Each side of a toy dog's plastic head gets a shiny black eye. It is fitted from outside, before the head is closed, while the inside can still be reached.

Requirements:
- The head has a round seat 4.7 mm across. The face slopes there: the seat is about 2.6 mm deep at the rear and runs out toward the front, where the face falls up to 0.8 mm below the seat's floor. From its floor a hole of 2.75 mm runs 3.4 mm through a boss to the inside.
- Around the hole the boss's inner face is 5.4 mm across. Behind it there is free room.
- The eye should stand out as a dome and hide the seat's floor.
- It is a small piece that a child could swallow: it must bear a pull of 90 N, and neither turn loose nor rattle out in use.
- The head is PP, which glue holds badly.
- Two per toy, 600,000 a year.

Since glue won't hold on PP, the eye is held by shape. A bead 4.6 across fills the seat and domes to 2.8 mm above its floor. A solid peg of 2.6 mm runs through the boss, and its end is heat staked into a head 5 mm across and 1.1 thick. The model shows the eye as staked. It must be moulded with a plain peg 7.5 mm long, which passes the hole; the last 4.1 mm, about 20 mm³, make the head.

The peg tapers to 2.53 mm at the head, a section of 5.0 mm². With 40 MPa for ABS it bears about 200 N, over twice the 90 N. The head would shear over π × 2.53 × 1.1 = 8.7 mm², at about the same load.

ABS suits this: it moulds with a gloss, and softens evenly under a hot punch. The bead is drawn along the peg, and the gate sits on the short straight rim, 0.5 high. The seat hides this rim at the rear but not at the front, so the eye goes in with its gate to the rear. A full round rim would leave the gate's stub only 0.05 mm of room in the seat, so the bead has a flat 0.3 mm deep at the gate. The stub must stay within it: a gate 1 mm wide may leave 0.2 mm. To leave the mould, the flat runs on into the dome, up to 1.6 mm above the seat's floor, which the seat's rear wall still overtops. Seen from the side, a slit of at most 0.35 mm is left at that wall, where a little of the floor can show; the bead hides the rest.

The model, in FreeCAD:

```python
"""The eye as staked. Z runs outward along the peg, from the seat's floor at Z = 0."""

import math
import FreeCAD as App
import Part
from FreeCAD import Vector

DRAFT = 0.6
SLOPE = math.tan(math.radians(DRAFT))
EYE_D = 4.6
EYE_PEG = 2.6
EYE_GRIP = 3.4
EYE_HEAD = 5
EYE_HEAD_T = 1.1
EYE_GATE = 2  # from the axis to a flat at -X, the rear, which keeps the gate's stub off the seat's wall


def eye_bead(*stem):
    """The bead on a stem; the stem's outline runs from the axis out and up to the bead's back."""
    r = EYE_D / 2
    points = [(0, 2.8), *stem, (EYE_PEG / 2, 0), (r, 0), (r, 0.5)]
    outline = Part.makePolygon([Vector(x, 0, z) for x, z in points])
    middle = Vector(r * math.sqrt(0.5), 0, 0.5 + r * math.sqrt(0.5))
    arc = Part.Arc(Vector(r, 0, 0.5), middle, Vector(0, 0, 2.8)).toShape()
    face = Part.Face(Part.Wire(outline.Edges + [arc]))
    bead = face.revolve(Vector(0, 0, 0), Vector(0, 0, 1), 360)
    # the gate's flat; it ends short of the staked head
    gate = Part.makeBox(EYE_D, EYE_D, EYE_D, Vector(-EYE_GATE - EYE_D, -EYE_D / 2, -EYE_D / 2))
    return bead.cut(gate)


r, end = EYE_HEAD / 2, -EYE_GRIP - EYE_HEAD_T

result = eye_bead((0, end), (r - 0.6, end), (r, end + 0.6), (r, -EYE_GRIP), (EYE_PEG / 2 - EYE_GRIP * SLOPE, -EYE_GRIP))
Part.show(result)
```
